Backbone of a pneumatic wheel-rim gripper, 200 a year, dry hall, IP30. Datum: body's middle, top z = 0. All but the rear opening repeats half a turn about z.

- End plates 598 mm apart: M6 at y ±82, z −19/−44/−69/−94 and y 0/±63, z −9.5; 6 mm dowels at y 0/−63, z −103.
- Jaw T-heads, 40 × 12 × 184 mm: y −36, z −111 to −99, x −58 to 276; 472 N m each. A 14 mm spine rises above.
- Strips under them: M5 at x 112 ±30/78/120/160, y −9/−63, except (−8, −9); 5 mm dowels at x 112 ±60.
- Cylinder block, 220 × 148 mm, hung at z −16: M6 at x 0/±62, y ±68.5; dowel (96, 68.5).
- Pinion carrier, 82 × 31 × 7 mm, central, with 46 mm pilot.
- M12 × 1 posts: x 66/200, y 0.
- Robot adapter: M8 at (±130, ±80); sleeve (130, 66).
- Sheet covers, 1.5 mm, on top, sides and underside.
- Rear controls: x ±104, z −64 to −17.
- Tools must reach the cylinder ends.

Cylinders, guides and skirt all run lengthwise, so one extruded section in 6063 gives nearly the whole shape. Slots, windows, holes and guide faces are then machined. Hard anodising gives the steel T-heads a running surface.

The 472 N m tries to bend each outer guide away from the middle rib. The deck above the channels, 5 mm thick, ties them together. Each service window therefore starts 170 mm from the middle, and 104 mm of whole deck remains between it and the jaw slot. A 3 mm wall parts the window from the open groove behind the skirt.

The rear opening has 10 mm radii at its lower corners, since the sill below carries the rear guide. All openings are cut before the channels are finished, so the section has sprung by then. The channel ends flare by 1 mm a side to lead the jaws in. Two holes each in roof and rib serve to bolt the housing to the mill.

CAD program (CadQuery, mm):

```python
"""Housing."""

import math
import cadquery as cq

UP = (0, 0, 1)
DOWN = (0, 0, -1)
LEFT = (-1, 0, 0)
BACK = (0, 1, 0)
PITCH = {2.5: 0.45, 3: 0.5, 4: 0.7, 5: 0.8, 6: 1, 8: 1.25, 10: 1.5}
CLEAR = {3: 3.4, 4: 4.5, 5: 5.5, 6: 6.6, 8: 9, 10: 11}
COUNTERBORE = {4: (8, 4.5), 5: (10, 5.5), 6: (11, 6.5), 8: (15, 9), 10: (18, 11)}
LEAD_IN = 0.3
REAM_STOCK = 0.2
REAM_RUN_OUT = 1


class Holes:
    """A pattern of like holes: their mouths, the way into the metal, and drill, tap, ream, pocket or seat."""

    def __init__(self, at, way, d, depth, kind="drill", through=False, fine=0):
        self.at = at
        self.way = way
        self.d = d
        self.depth = depth
        self.kind = kind
        self.through = through
        self.fine = fine

    @property
    def pitch(self):
        return self.fine or PITCH[self.d]

    def bores(self, r, depth):
        """A cylinder in each hole, from its mouth into the metal."""
        return cq.Workplane().newObject(
            [cq.Solid.makeCylinder(r, depth, cq.Vector(*p), cq.Vector(*self.way)) for p in self.at])

    def lead_ins(self):
        """A cone in the mouth of each hole."""
        r = self.d / 2
        return cq.Workplane().newObject(
            [cq.Solid.makeCone(r + LEAD_IN, r, LEAD_IN, cq.Vector(*p), cq.Vector(*self.way)) for p in self.at])


def grid(xs, ys, zs):
    return [(x, y, z) for x in xs for y in ys for z in zs]


def both(size):
    return (-size, size)


def level(spots, z):
    return [(p[0], p[1], z) for p in spots]


def twice(spots):
    """These places and the ones half a turn round."""
    return [*spots, *((-p[0], -p[1], *p[2:]) for p in spots)]


def mirrored(half):
    return [*half, *((-p[0], *p[1:]) for p in reversed(half))]


def oblong(x0, x1, y0, y1, r=0):
    return [(x0, y0, r), (x1, y0, r), (x1, y1, r), (x0, y1, r)]


def counterbored(at, way, screw, thickness, sunk=None):
    """Clearance holes and counterbores for ISO 4762 screws."""
    d, depth = COUNTERBORE[screw]
    return Holes(at, way, CLEAR[screw], thickness, through=True), Holes(at, way, d, sunk or depth, "pocket")


BODY_L, BODY_W, BODY_H = 630, 184, 120
STROKE, POSE, TRACK_Y = 150, 3, 36  # on a 17 inch rim the jaws stand POSE outside mid-stroke
CLOSED = -STROKE / 2 - POSE
END_T = 16
SHEET_T = 1.5
HOUSING_X, SIDE_Y = BODY_L / 2 - END_T, BODY_W / 2
ROOF_Z, WALL_Y = -SHEET_T, SIDE_Y - SHEET_T
CEILING_Z, SHOULDER_Z, DECK_Z, GUIDE_TOP_Z, GUIDE_Z = -5, -16, -94, -99, -111
ROOM_Y, WEB_Y, RIB_Y, ROOF_RIB_Y, PORT_BOSS_R = 75, 78, 70, 8, 6
GUIDE_W = 40
SLOT_W = 16
FUNNEL, FUNNEL_L = 1, 3  # lead-in at the ends of the guide channels
WINDOW_WALL = 3  # parts each service window from the open groove behind the skirt
WINDOW_FROM, WINDOW_TO, SLOT_END_R = 170, 277, 7.5  # the deck between jaw slot and service window ties the outer guide to the middle rib
SILL_R = 10  # the lower corners of the rear window, which carry the rear guide
LEDGE_Z = -106
COVER_Z = -103
EAR_X = 258
EAR_Z = -108
END_SCREW_Y, END_SCREW_ZS, END_TOP_YS, END_TOP_Z = 82, (-19, -44, -69, -94), (-63, 0, 63), -9.5
END_SCREWS = [(y, z) for y in both(END_SCREW_Y) for z in END_SCREW_ZS] + [(y, END_TOP_Z) for y in END_TOP_YS]
END_PINS = [(0, -103), (-63, -103)]  # one in each wall of the channel whose slot runs out at this end
COVER_SCREW_X, COVER_SMALL_X, COVER_SCREW_Z = 282, 268, -102.5
MOUNT_X, MOUNT_Y = 130, 80
MOUNTS, MOUNT_SLEEVES = [(x, y) for x in both(MOUNT_X) for y in both(MOUNT_Y)], twice([(MOUNT_X, 66)])
STAY_X, SPACER_X = 200, 66  # threaded posts carry the rib between the guides
POST_THREAD = 12
POST_PITCH = 1
POST_WASHER, POST_WELL = (17, 6.4, 3), 7  # DIN 6340
SLEEVE_SEAT = 4.2
SMALL_SLEEVE_D = 12
BLOCK_SCREW_Y, BLOCK_PIN_X = 68.5, 96
BLOCK_SCREWS, BLOCK_PINS = [(x, y) for x in (-62, 0, 62) for y in both(BLOCK_SCREW_Y)], twice([(BLOCK_PIN_X, BLOCK_SCREW_Y)])
PORT_Z = -31
T_SLOT_Z = -57
MANIFOLD_X = 104
MANIFOLD_W = 28
SENSOR_W = 14
JAW_X = 112
JAW_L = 184
PINION_ROOM_D = 46
CARRIER_X = 41
CARRIER_Y = 15.5
CARRIER_T = 7
STRIP_SCREW_Y = 19
STRIP_PIN_X = 60
STRIP_SCREW_XS = sorted(x for size in (30, 78, 120, 160) for x in both(size))  # each lies clear of the jaw at one end of its stroke
STRIP_YS = [-TRACK_Y + y for y in both(SLOT_W / 2 + STRIP_SCREW_Y)]
BLANK_SCREWS = [(-283, -9), (-176, -9), (-83, -9), (-283, -63), (-83, -63)]


def housing_section(stock=0.0):
    """The outside of the extrusion; stock is what the guide faces carry before they are milled."""
    bosses = [p for z in END_SCREW_ZS[1:3] for p in ((WEB_Y, z + PORT_BOSS_R, 2), (END_SCREW_Y + PORT_BOSS_R, z + PORT_BOSS_R, 5),
                                                    (END_SCREW_Y + PORT_BOSS_R, z - PORT_BOSS_R, 5), (WEB_Y, z - PORT_BOSS_R, 2))]
    upper, lower = END_SCREW_ZS[0] - PORT_BOSS_R, END_SCREW_ZS[-1] + PORT_BOSS_R
    outer, inner = TRACK_Y + GUIDE_W / 2 - stock, TRACK_Y - GUIDE_W / 2 + stock
    return mirrored([(WALL_Y, ROOF_Z, 2), (WALL_Y, upper, 1), (WEB_Y, upper, 2), *bosses, (WEB_Y, lower, 2), (WALL_Y, lower, 1),
                     (WALL_Y, LEDGE_Z), (SIDE_Y, LEDGE_Z, 0.5), (SIDE_Y, -BODY_H, 1), (88, -BODY_H, 1), (88, -111, 1), (80, -108, 1),
                     (80, GUIDE_TOP_Z, 0.5), (RIB_Y, GUIDE_TOP_Z, 1), (RIB_Y, GUIDE_Z - stock), (outer, GUIDE_Z - stock),
                     (outer, GUIDE_TOP_Z - stock), (inner, GUIDE_TOP_Z - stock), (inner, GUIDE_Z - stock)])


HOUSING_ROOM = mirrored([(ROOF_RIB_Y, SHOULDER_Z, 1), (ROOF_RIB_Y, CEILING_Z, 2), (51.5, CEILING_Z, 3), (62.5, SHOULDER_Z, 2),
                         (ROOM_Y, SHOULDER_Z, 0.5), (ROOM_Y, DECK_Z, 3)])
REAR_WINDOW = mirrored([(MANIFOLD_X + 2, T_SLOT_Z - SENSOR_W / 2 - 1.5, SILL_R), (MANIFOLD_X + 2, PORT_Z + MANIFOLD_W / 2 + 2, 4.5)])
FUNNELS = [[(end * (HOUSING_X + x), track + side * (GUIDE_W / 2 + FUNNEL * (1 + x / FUNNEL_L)))
            for x, side in ((-FUNNEL_L, -1), (FUNNEL_L, -1), (FUNNEL_L, 1), (-FUNNEL_L, 1))] for end, track in twice([(1, -TRACK_Y)])]
DECK_SLOT = oblong(JAW_X + CLOSED - JAW_L / 2 - 8, HOUSING_X + 20, -TRACK_Y - SLOT_W / 2, -TRACK_Y + SLOT_W / 2, SLOT_END_R)
DECK_WINDOW = oblong(-WINDOW_TO, -WINDOW_FROM, WINDOW_WALL - RIB_Y, -TRACK_Y + GUIDE_W / 2 - 2, 6.5)
CARRIER_SEAT = oblong(*both(CARRIER_X + 0.2), *both(TRACK_Y - SLOT_W / 2))
EAR_RELIEF = oblong(EAR_X - 1, HOUSING_X + 10, EAR_Z - 0.5, COVER_Z + 5, 3.5)
RIB_T = DECK_Z - GUIDE_Z
STRIP_SCREWS = twice([(JAW_X + x, y) for x in STRIP_SCREW_XS for y in STRIP_YS])
ON_CARRIER = [p for p in STRIP_SCREWS if abs(p[0]) < CARRIER_X and abs(p[1]) < CARRIER_Y]
THROUGH_CARRIER = [p for p in ON_CARRIER if abs(p[0]) > PINION_ROOM_D / 2]
CARRIER_SCREWS = [(x, -y) for x, y in THROUGH_CARRIER]
ROOF_T = ROOF_Z - SHOULDER_Z
ROOF_SCREWS = counterbored(level(twice([(STAY_X, 0)]), ROOF_Z), DOWN, 6, ROOF_T)
BLOCK_SUNK = counterbored(level(BLOCK_SCREWS, ROOF_Z), DOWN, 6, ROOF_T, 8.5)
POST_WELLS = Holes(level(twice([(STAY_X, 0)]) + twice([(SPACER_X, 0)]), GUIDE_Z), UP, POST_WASHER[0] + 0.5, POST_WELL, "pocket")
POST_TAPS = Holes(POST_WELLS.at, UP, POST_THREAD, RIB_T, "tap", True, POST_PITCH)
SKIRT_HOLE = Holes([(-15, -SIDE_Y, -116)], BACK, 3, 4, through=True)
HOUSING_TOP = [*ROOF_SCREWS, *BLOCK_SUNK, Holes(level(BLOCK_PINS, ROOF_Z), DOWN, 6, ROOF_T, "ream", True),
               Holes(level(twice([(STAY_X, 0)]), ROOF_Z), DOWN, 14, 1.5, "pocket"),
               Holes(level(MOUNTS, ROOF_Z), DOWN, 8, 15, "tap"), Holes(level(MOUNT_SLEEVES, ROOF_Z), DOWN, SMALL_SLEEVE_D, SLEEVE_SEAT, "seat")]
STRIP_PINS = Holes(twice(grid([JAW_X + x for x in both(STRIP_PIN_X)], STRIP_YS, [GUIDE_Z])), UP, 5, 13, "ream")
HOUSING_BOTTOM = [POST_WELLS, POST_TAPS, STRIP_PINS,
                  Holes(level([p for p in STRIP_SCREWS if p not in ON_CARRIER], GUIDE_Z), UP, 5, RIB_T, "tap", True),
                  Holes(level(THROUGH_CARRIER + CARRIER_SCREWS, GUIDE_Z + CARRIER_T), UP, 5, RIB_T - CARRIER_T, "tap", True),
                  Holes(level(twice(BLANK_SCREWS), GUIDE_Z), UP, 4, 8, "tap"),
                  Holes([(0, 0, GUIDE_Z + CARRIER_T)], UP, PINION_ROOM_D, RIB_T - CARRIER_T, "seat", True)]
FIXTURE_HOLES = [Holes(grid(both(MOUNT_X), [0], [ROOF_Z]), DOWN, CLEAR[6], ROOF_Z - SHOULDER_Z, through=True),
                 Holes(grid(both(MOUNT_X), [0], [GUIDE_Z]), UP, CLEAR[6], RIB_T, through=True)]  # bolt the housing to the mill
COVER_TAPS = [Holes(grid(both(x), [-WALL_Y], [COVER_SCREW_Z]), BACK, d, 10.5, "tap", True) for x, d in ((COVER_SCREW_X, 6), (COVER_SMALL_X, 4))]
HOUSING_END = [Holes([(HOUSING_X, y, z) for y, z in END_SCREWS], LEFT, 6, 13, "tap"), Holes([(HOUSING_X, y, z) for y, z in END_PINS], LEFT, 6, 8.5, "ream")]


def half_turn(holes):
    return Holes(twice(holes.at)[len(holes.at):], twice([holes.way])[1], holes.d, holes.depth, holes.kind, holes.through, holes.fine)


def outline(corners, workplane):
    """A closed wire through corners (x, y), each rounded by its third number."""
    points = [cq.Vector(c[0], c[1]) for c in corners]
    for i, corner in enumerate(corners):
        p = points[i]
        r = corner[2] if len(corner) > 2 else 0
        back = (points[i - 1] - p).normalized()
        ahead = (points[(i + 1) % len(points)] - p).normalized()
        half = back.getAngle(ahead) / 2
        reach = r / math.tan(half) if r else 0
        start, end = p + back * reach, p + ahead * reach
        workplane = workplane.lineTo(start.x, start.y) if i else workplane.moveTo(start.x, start.y)
        if r:
            middle = p + (back + ahead).normalized() * (r / math.sin(half) - r)
            workplane = workplane.threePointArc((middle.x, middle.y), (end.x, end.y))
    return workplane.close()


def raised(corners, start, end, plane="XY"):
    """Extrudes an outline between two heights over a plane."""
    return outline(corners, cq.Workplane(plane).workplane(offset=start)).extrude(end - start)


def drill(body, *patterns):
    """Cuts hole patterns. Threads are plain; blind threads and reamed holes have their pilot hole under them."""
    for holes in patterns:
        r = holes.d / 2
        body = body.cut(holes.bores(r, holes.depth))
        if holes.kind in ("ream", "seat"):
            body = body.cut(holes.lead_ins())
        if holes.kind == "tap" and not holes.through:
            body = body.cut(holes.bores(r - holes.pitch / 2, holes.depth + 2.5 * holes.pitch))
        if holes.kind == "ream" and not holes.through:
            body = body.cut(holes.bores(r - REAM_STOCK / 2, holes.depth + REAM_RUN_OUT))
    return body


def opposite(corners):
    return twice(corners)[len(corners):]


housing = (
    raised(housing_section(), *both(HOUSING_X), "YZ")
    .cut(raised(HOUSING_ROOM, *both(HOUSING_X), "YZ"))
    .cut(raised(REAR_WINDOW, -SIDE_Y, 0.5 - ROOM_Y, "XZ"))
)
for funnel in FUNNELS:
    housing = housing.cut(raised(funnel, GUIDE_Z, GUIDE_TOP_Z))
for opening in (DECK_SLOT, DECK_WINDOW):
    housing = housing.cut(raised(opening, GUIDE_Z, DECK_Z + 1))
    housing = housing.cut(raised(opposite(opening), GUIDE_Z, DECK_Z + 1))
housing = housing.cut(raised(CARRIER_SEAT, GUIDE_Z, GUIDE_Z + CARRIER_T))
for relief in (EAR_RELIEF, [(-x, z, r) for x, z, r in EAR_RELIEF]):
    housing = housing.cut(raised(relief, WALL_Y, SIDE_Y, "XZ"))
    housing = housing.cut(raised(relief, -SIDE_Y, -WALL_Y, "XZ"))
housing = drill(housing, *HOUSING_TOP, *HOUSING_BOTTOM, *FIXTURE_HOLES, SKIRT_HOLE, *COVER_TAPS, *HOUSING_END,
                *map(half_turn, COVER_TAPS + HOUSING_END))

result = housing
```
